Four of these hold up a short belt conveyor in a food packing hall, so 240 are needed a year. Each stands between two end plates, 50 mm wide: the lower one's top is 92 mm over the floor, and the upper one's underside is at 783 mm. A cross tie, 40 mm wide and 30 mm high, meets its inner face with the tie's top at 190 mm. The conveyor and its bags put about 90 N on each; someone who leans on it or strikes its stop button pushes the whole conveyor sideways with 200 N. The button's bracket is welded to the outer face of one of the legs, from 655 to 767 mm over the floor. Daily cleaning is with a damp cloth.

Weight hardly matters here: 90 N is nothing for any tube. The sideways push decides the section, because a conveyor that sways feels loose.

A 50 × 50 × 2.5 mm square tube fits the end plates. The stop button is in line with one pair of legs, so a blow on it falls on that pair, 100 N on each leg. As a cantilever 691 mm long, its rounded corners allowed for, a leg gives 100 × 691³ / (3 × 193,000 × 169,500) = 0.34 mm. A 30 × 1.5 mm tube would give nearly eight times that.

Between its rounded corners each face is flat over 40 mm, just the width of the tie that is welded on.

The material is 304, which is wiped rather than painted. The leg is sawn square at both ends to 783 − 92 = 691 mm and has no holes; the upper end plate is welded on and closes it. The lower one, also welded, has an M12 hole for the levelling foot's stud; the thread isn't watertight, but it faces the floor, and a damp cloth drives no water up it.

The part in build123d (millimetres):

```python
"""Infeed leg. Its lower end lies on z = 0, which is 92 over the floor."""

from collections import namedtuple
from build123d import *

PLUG_T = 12
Conveyor = namedtuple("Conveyor", "y width low top roller roller_l roller_y belt_w tail drive legs rail_z")
INFEED = Conveyor(-290, 344, 789, 858, 60, 290, -290, 270, 103, -740, (-110, -690), 190)  # top: of the slider bed; tail, drive: x of the rollers
LEG = 50
LEG_WALL = 2.5
LEG_Z = 80
LEG_CAP = (100, 50, 6)


def leg_length(line):
    return line.low - LEG_CAP[2] - LEG_Z - PLUG_T


w = LEG
h = LEG
wall = LEG_WALL
length = leg_length(INFEED)

with BuildPart() as tube:
    with BuildSketch():
        RectangleRounded(w, h, 2 * wall)
        RectangleRounded(w - 2 * wall, h - 2 * wall, wall, mode=Mode.SUBTRACT)
    extrude(amount=length)

result = tube.part
```
